- Turns the drive axle of a small robot at the speed of a 20-tooth crown gear above it.
- Crown: module 0.5, pitch plane 5 mm above the axle's centre, teeth 4.8 to 5.8 mm from its upright axis.
- Axle: a knurled 2.4 mm seat beyond a 3.4 mm flange, whose face is 4.6 mm from that same upright axis. To reach the seat, the pinion passes over the axle's end, knurled to 2.12 mm for a wheel.
- A bearing wall stands 9.65 mm from the upright axis. The axle has 0.25 mm of end play each way.
- The table is 7 mm below the axle's centre.
- Load: 30 mN m if a child holds the wheels and the motor stalls.
- Greased, some table dust. 100,000 a year, pressed on without measuring.

Equal speed fixes 20 teeth. At module 0.5 they are 11 mm over the tips, which leaves 1.5 mm above the table.

The teeth are 2.2 mm wide and overlap the crown's 1 mm of tooth by 0.2 mm at the inner end and 1 mm at the outer, so the axle's 0.25 mm of end play narrows the contact by only 0.05 mm. At stall, 30 / 5 = 6 N acts on the 0.95 mm left: 6 / (0.95 × 0.5 × 0.32) = 39 MPa, which acetal bears.

The bore is 2.36 mm. It grips the thick seat, yet slides freely over the wheel's 2.12 mm knurl on the way there. The toothed face goes on first, with a 0.3 mm lead-in, and stops on the flange. A 4.6 mm hub behind the teeth brings the pinion's length to 3.3 mm, of which 3 mm grips behind the lead-in, and ends 1.75 mm short of the bearing wall.

With the teeth in one half of the mould and the gate on the hub, no parting line crosses a flank.

CAD program (CadQuery, mm):

```python
"""Axle pinion. The axle runs along z; z = 0 is the toothed face, which stops on the flange."""

from math import acos, cos, degrees, pi, radians, sin, tan
import cadquery as cq

SIDES = (1, -1)
LEAD_IN = 0.3
SHAFT_D = 2
PRESS_BORE = 1.96  # pressed on a knurl whose crests stand to 2.12; shafts are drawn plain
SEAT_D = 2.4  # a shaft's thicker length, whose hub passes clear over the knurl of the thinner end
SEAT_BORE = PRESS_BORE + SEAT_D - SHAFT_D
MODULE, PRESSURE_ANGLE, BACKLASH = 0.5, 20, 0.08
AXLE_TEETH = 20
LOW_PINION_W = 2.2
AXLE_PINION_L = 3.3
SEAT_HUB_D = 4.6


def polar(length, angle):
    return (length * cos(radians(angle)), length * sin(radians(angle)))


def spur(teeth):
    """An involute gear's outline, with a tooth on +x."""
    pitch = MODULE * teeth / 2
    base, root, tip = pitch * cos(radians(PRESSURE_ANGLE)), pitch - 1.25 * MODULE, pitch + MODULE
    roll = lambda r: tan(acos(base / r)) - acos(base / r)
    half = lambda r: degrees((pi * MODULE / 2 - BACKLASH) / (2 * pitch) + roll(pitch) - roll(max(r, base)))
    middle = (base + tip) / 2
    step = 360 / teeth
    outline = cq.Workplane("XY").moveTo(*polar(root, -half(base)))
    for i in range(teeth):
        a = i * step
        outline = (
            outline.lineTo(*polar(base, a - half(base)))
            .threePointArc(polar(middle, a - half(middle)), polar(tip, a - half(tip)))
            .lineTo(*polar(tip, a + half(tip)))
            .threePointArc(polar(middle, a + half(middle)), polar(base, a + half(base)))
            .lineTo(*polar(root, a + half(base)))
            .threePointArc(polar(root, a + step / 2), polar(root, a + step - half(base)))
        )
    return outline.close()


teeth = AXLE_TEETH
width = LOW_PINION_W
length = AXLE_PINION_L
hub_d = SEAT_HUB_D
bore_d = SEAT_BORE
lead = LEAD_IN

result = (
    spur(teeth)
    .extrude(width)
    .faces(">Z")
    .workplane(origin=(0, 0, 0))
    .circle(hub_d / 2)
    .extrude(length - width)
    .faces("<Z")
    .workplane(origin=(0, 0, 0))
    .cskHole(bore_d, bore_d + 2 * lead, 90)
)
```
